This shaft drives and carries one wheel of a 3 t cart. Places are in mm outward from the wheel's middle.
- Wheel hub: bore 55, from -58 to +50, key 16 x 10 x 100.
- Bearings 22210 (bore 50, width 23): inner from -103 to -80, outer from +80.6 to +103.6. The inner one locates the shaft.
- A loose sleeve fills +50 to +80.6. An M50 x 1.5 lock nut, 14 long, follows the outer bearing; a closed cover begins at +123.
- A 60 mm lip seal runs on the shaft from -75 to -67.
- Reducer: hollow shaft, bore 40, from -339 to -159, key 12 x 8 x 140, drawn on by an M16 bolt and washer against a sleeve that reaches the inner bearing.
- Wheel load 21 kN, side push 2 kN at radius 150, torque 855 N m when the brake sets.
- 120 a year.

Everything on this shaft is clamped endwise, so its steps follow the stack. A 68 mm collar at -64 to -58 stops the hub, and the nut presses bearing, sleeve and hub against it. The 55 mm seat ends 2 mm inside the hub's face, so the sleeve bears on the hub and not on a step. The 40 mm end likewise stops 5 mm inside the hollow shaft, which lets the washer pull.

The peak bending moment is 21 kN x 184 mm / 4 plus half of 2 kN x 150 mm, 1.1 kN m. On the 49 mm left beside the keyway that is about 96 MPa, and 115 MPa combined with torsion. The reducer's end, 35 mm beside its keyway, sees more: 102 MPa of shear, equal to 176 MPa in tension. Quenched and tempered 42CrMo4 carries that in rotation.

It is turned from both ends, the keyways are milled, and the seats are ground in one holding so that bearings, seal and wheel run true. Total length is 454 mm, ending 3 mm short of the cover.

The model, in OpenSCAD:

```openscad
// Drive shaft. The outer end is threaded M50 x 1.5 for the lock nut.

$fn = 96;
eps = 0.01;

wheel_w = 100;
rim_flange_w = 8;
hub_back = -wheel_w / 2 - rim_flange_w;
hub_front = wheel_w / 2;
roller_bore = 50;
roller_w = 23;
seal_bore = 60;
housing_at = 90;
housing_shoulder = -10;
bearing_float = 0.6;  // the outer bearing slides, the inner one locates
bearing_in = housing_at + housing_shoulder;
reducer_at = -249;
hollow_l = 180;
hollow_bore = 40;
hollow_out = reducer_at + hollow_l / 2;
hollow_in = reducer_at - hollow_l / 2;
wheel_bore = 55;
collar_d = 68;
collar_w = 6;
slip = 0.02;
bearing_press = 0.01;
shaft_in = hollow_in + 5;
shaft_out = 120;
shaft_nut_at = bearing_in + bearing_float + roller_w;
relief_w = 4.15;
relief_deep = 1.25;
end_size = 16;
end_core = 14;
end_tap = 32;
end_drill = 42;
// Keys as [w, h, l, sunk, at]
wheel_key = [16, 10, 100, 6, -5];  // DIN 6885 A
reducer_key = [12, 8, 140, 5, reducer_at];

function toward(from, to, d) = from + (to - from) / norm(to - from) * d;

// Corners [diameter, z] or [diameter, z, chamfer] as points [radius, z].
function broken(corners) =
    let (n = len(corners), points = [for (c = corners) [c[0] / 2, c[1]]])
    [for (k = [0 : n - 1])
        each len(corners[k]) == 2
            ? [points[k]]
            : [for (other = [points[(k + n - 1) % n], points[(k + 1) % n]])
                toward(points[k], other, corners[k][2])]];

module turned(corners) {
    rotate_extrude() polygon(broken(corners));
}

function drill_point(d) = d / 2 / tan(59);

// The room of a blind tapped hole, from z = 0 down.
module blind_thread(size, core, tapped, drilled) {
    turned([
        [0, eps], [size, eps], [size, -tapped], [core, -tapped],
        [core, -drilled], [0, -drilled - drill_point(core)]
    ]);
}

// A round-ended keyway along z, open towards +x.
module keyway(key, seat) {
    w = key[0];
    h = key[1];
    l = key[2];
    sunk = key[3];
    at = key[4];
    translate([seat / 2 - sunk, 0, at])
        rotate([90, 0, 90])
            linear_extrude(h)
                hull()
                    for (y = [-1, 1])
                        translate([0, y * (l - w) / 2]) circle(d = w);
}

journal_d = roller_bore + bearing_press;
shaft_relief = shaft_nut_at - 2;
drive_shaft_section = [
    [0, shaft_in],
    [hollow_bore - slip, shaft_in, 1],
    [hollow_bore - slip, hollow_out + 2],
    [journal_d, hollow_out + 2, 1],
    [journal_d, -bearing_in],
    [seal_bore, -bearing_in, 1],
    [seal_bore, hub_back - collar_w],
    [collar_d, hub_back - collar_w, 0.5],
    [collar_d, hub_back, 0.5],
    [wheel_bore - slip, hub_back],
    [wheel_bore - slip, hub_front - 2, 1],
    [journal_d, hub_front - 2],
    [journal_d, shaft_relief],
    [roller_bore - 2 * relief_deep, shaft_relief],
    [roller_bore - 2 * relief_deep, shaft_relief + relief_w],
    [roller_bore, shaft_relief + relief_w],
    [roller_bore, shaft_out, 1.2],
    [0, shaft_out]
];

difference() {
    turned(drive_shaft_section);
    keyway(wheel_key, wheel_bore);
    keyway(reducer_key, hollow_bore);
    translate([0, 0, shaft_in])
        rotate([180, 0, 0])
            blind_thread(end_size, end_core, end_tap, end_drill);
}
```
